We need a cover for the plugs of a 200 V motor in a robot's wrist, 1,000 a year. It is in full view, must not feed a fire, and may leave no gap of 2.5 mm or more.

Measure from the wrist centre: x along the bending axis, y toward the elbow, z outward. The housing is a 76 mm barrel along x with a 60 mm neck toward -y. A pad with the plugs spans x = ±20.5 and y = -19 to 33.5, and ends at z = 39. A lug on it rises to z = 48. Its side face at x = -19 has two M3 threads at z = 45, y = 5 and 21.

The wrist bends ±91.5° inside a fork. The fork's cheeks stand at x = ±34, and screw heads in its throat come within 59.9 mm of the bending axis.

A thin shell with a shaped rim, 1,000 times a year, suits injection moulding. ABS of class V0 meets the fire demand. The wall is 2 mm and the flanks lean 1.2° so that it leaves the mould.

The rim is a saddle that follows barrel and neck at 0.8 mm, well under the 2.5 mm allowed. The cover is 48 mm wide, so 10 mm stays free to each cheek. The tight spot is the edge toward the elbow. Rounded to 7 mm, it sweeps 59.0 mm from the axis and passes the screw heads by 0.9 mm.

Both screws enter through one flank, where the lug's threads are, and the front stays free of them. Their holes lie across the mould's opening, so a slide forms them. Inside, two pads bear on the lug; outside, the heads sit in 6.2 mm wells below the surface. The face has two shallow grooves.

CAD program (build123d, mm):

```python
"""Wrist cover."""

import math
from collections import namedtuple
from functools import cache
from build123d import *

DRAFT = 1.5  # degrees, the default of drafted(); each call below sets its own
CLEAR = {2.5: 2.9, 3: 3.4, 4: 4.5, 5: 5.5, 6: 6.6, 8: 9}
PX = (1, 0, 0)
NX = (-1, 0, 0)
PY = (0, 1, 0)
NY = (0, -1, 0)
PZ = (0, 0, 1)


def tan(degrees):
    return math.tan(math.radians(degrees))


def polar(r, degrees, x=0, y=0):
    return x + r * math.cos(math.radians(degrees)), y + r * math.sin(math.radians(degrees))


def rounded(*corners):
    """The outline of a polygon whose corners (x, y, radius) are rounded."""
    circles = []
    for before, (x, y, r), after in zip(corners[-1:] + corners[:-1], corners, corners[1:] + corners[:1]):
        come, go = math.atan2(y - before[1], x - before[0]), math.atan2(after[1] - y, after[0] - x)
        turn = (go - come + math.pi) % math.tau - math.pi
        r = math.copysign(r, turn)
        circles.append((*polar(r / math.cos(turn / 2), math.degrees(come + turn / 2) + 90, x, y), r))
    return circles


def oblong(x0, x1, y0, y1, r):
    return rounded((x0, y0, r), (x1, y0, r), (x1, y1, r), (x0, y1, r))


def inset(outline, by):
    return [(x, y, r - by) for x, y, r in outline]


def tangents(outline):
    """Each circle with the start angle and the sweep of its arc."""
    normals = [math.degrees(math.atan2(b[1] - a[1], b[0] - a[0]) - math.acos((a[2] - b[2]) / math.dist(a[:2], b[:2]))) for a, b in zip(outline, outline[1:] + outline[:1])]
    return [(x, y, r, start, (end - start) % 360 if r > 0 else -((start - end) % 360)) for (x, y, r), start, end in zip(outline, normals[-1:] + normals[:-1], normals)]


def wire_of(outline, z=0):
    arcs, edges = tangents(outline), []
    for (x, y, r, start, sweep), after in zip(arcs, arcs[1:] + arcs[:1]):
        if r:
            edges.append(Edge.make_three_point_arc(*[(*polar(r, start + sweep * k / 2, x, y), z) for k in range(3)]))
        edges.append(Edge.make_line((*polar(r, start + sweep, x, y), z), (*polar(*after[2:4], *after[:2]), z)))
    return Wire(edges)


def prism(outline, z0, z1, on=Plane.XY):
    return on.location * Solid.extrude(Face(wire_of(outline, z0)), (0, 0, z1 - z0))


def drafted(outline, z0, z1, widest=0, draft=DRAFT, edge=0, on=Plane.XY):
    """A prism that has the outline at the height widest and draws in from there; edge rounds its narrow ends."""
    levels = sorted({z0, z1, min(max(widest, z0), z1)})
    solid = Solid.make_loft([wire_of(inset(outline, abs(z - widest) * tan(draft)), z) for z in levels], ruled=True)
    if edge:
        ends = [z for z in (z0, z1) if z != widest]
        solid = solid.fillet(edge, [e for e in solid.edges() if any(abs(e.center().Z - z) < 1e-4 for z in ends)])
    return on.location * solid


def plane_at(origin, out):
    return Plane(origin, x_dir=PY if abs(out[0]) > 0.999 else PX if abs(out[0]) < 1e-9 else PZ, z_dir=out)


def peg(origin, out, d, length, draft=0):
    """A cylinder, or a cone that narrows by its draft, from origin along out."""
    if draft:
        return Solid.make_cone(d / 2, d / 2 - length * tan(draft), length, plane_at(origin, out))
    return Solid.make_cylinder(d / 2, length, plane_at(origin, out))


def lathed(section):
    """A body of revolution about z, from its half section (r, z)."""
    return Solid.revolve(Face(Wire.make_polygon([(r, 0, z) for r, z in section])), 360, Axis.Z)


WRIST_D = 76
NECK_D = 60
WRIST_COVER_HALF, WRIST_COVER_SPAN, WRIST_COVER_RIM, WRIST_COVER_TOP, WRIST_COVER_WALL, WRIST_COVER_GAP = 24, (-32, 37), 15, 50, 2, 0.8
WRIST_LUG_TOP = WRIST_COVER_TOP - WRIST_COVER_WALL
WRIST_LUG_FACE = -19
WRIST_COVER_SCREWS = [(-45, 5), (-45, 21)]
Shell = namedtuple("Shell", "rim skin room bosses notches pins")
COVER_WELL_D = 6.2
WRIST_COVER_SEAT, WRIST_COVER_LINES = WRIST_LUG_FACE - WRIST_COVER_WALL, [oblong(-20, 20, 7.4, 8.6, 0.4), oblong(-8, 8, -0.6, 1.4, 0.6)]


def wrist_cap(wall):
    """Flat in front, with a tight edge toward the elbow and a long roll toward the neck."""
    (low, high), foot = WRIST_COVER_SPAN, WRIST_COVER_RIM - 10
    lean = (WRIST_COVER_TOP - foot) * tan(1.2)
    flank = rounded((low, foot, 3), (high, foot, 3), (high - lean, WRIST_COVER_TOP, 7), (low + lean, WRIST_COVER_TOP, 28))
    cap = prism(inset(flank, wall), -30, 30, Plane.YZ).split(Plane.XY.offset(WRIST_COVER_RIM - wall), Keep.TOP)
    for side in (1, -1):
        cap = cap.split(Plane((side * (WRIST_COVER_HALF - wall), 0, WRIST_COVER_RIM), z_dir=(side, 0, tan(1.2))), Keep.BOTTOM)
    return cap.fillet(1.2 if wall else 2, [edge for edge in cap.edges() if abs(edge.center().X) > 1 and edge.center().Z > WRIST_COVER_RIM + 1])


def wrist_saddle():
    """The housing's barrel and neck, with the gap that the cover keeps from them."""
    return peg((-60, 0, 0), PX, WRIST_D + 2 * WRIST_COVER_GAP, 120) + peg((0, 0, 0), NY, NECK_D + 2 * WRIST_COVER_GAP, 70)


def wrist_cover_pins(reach=5):
    """The screws' holes and wells in the flank, which a slide forms."""
    r, well = CLEAR[3] / 2, COVER_WELL_D / 2
    pin = lathed([(0, -WRIST_COVER_WALL), (r, -WRIST_COVER_WALL), (r + 0.05, 0), (well, 0), (well + reach * tan(3), reach), (0, reach)])
    return [plane_at((WRIST_COVER_SEAT, z, -y), NX).location * pin for y, z in WRIST_COVER_SCREWS]


@cache
def wrist_cover_shell():
    seats = [drafted(oblong(0.9 - WRIST_COVER_HALF, WRIST_LUG_FACE, z - 4.5, z + 4.5, 1), -y - 4.5, WRIST_LUG_TOP + 0.5, WRIST_LUG_TOP + 0.5, 0.6) for y, z in WRIST_COVER_SCREWS]
    lines = [drafted(line, WRIST_COVER_TOP - 0.5, WRIST_COVER_TOP + 0.5, WRIST_COVER_TOP + 0.5, 5) for line in WRIST_COVER_LINES]  # two shallow grooves across the face
    return Shell(WRIST_COVER_RIM, wrist_cap(0), wrist_cap(WRIST_COVER_WALL).cut(*seats), [], [wrist_saddle(), *wrist_cover_pins()], lines)


shell = wrist_cover_shell()

with BuildPart() as cover:
    add(shell.skin)
    for boss in shell.bosses:
        if boss.bounding_box().min.Z < shell.rim - 1:
            add(boss.split(Plane.XY.offset(shell.rim), Keep.BOTTOM))
    for cut in (shell.room, *shell.notches, *shell.pins):
        add(cut, mode=Mode.SUBTRACT)

result = cover.part
```
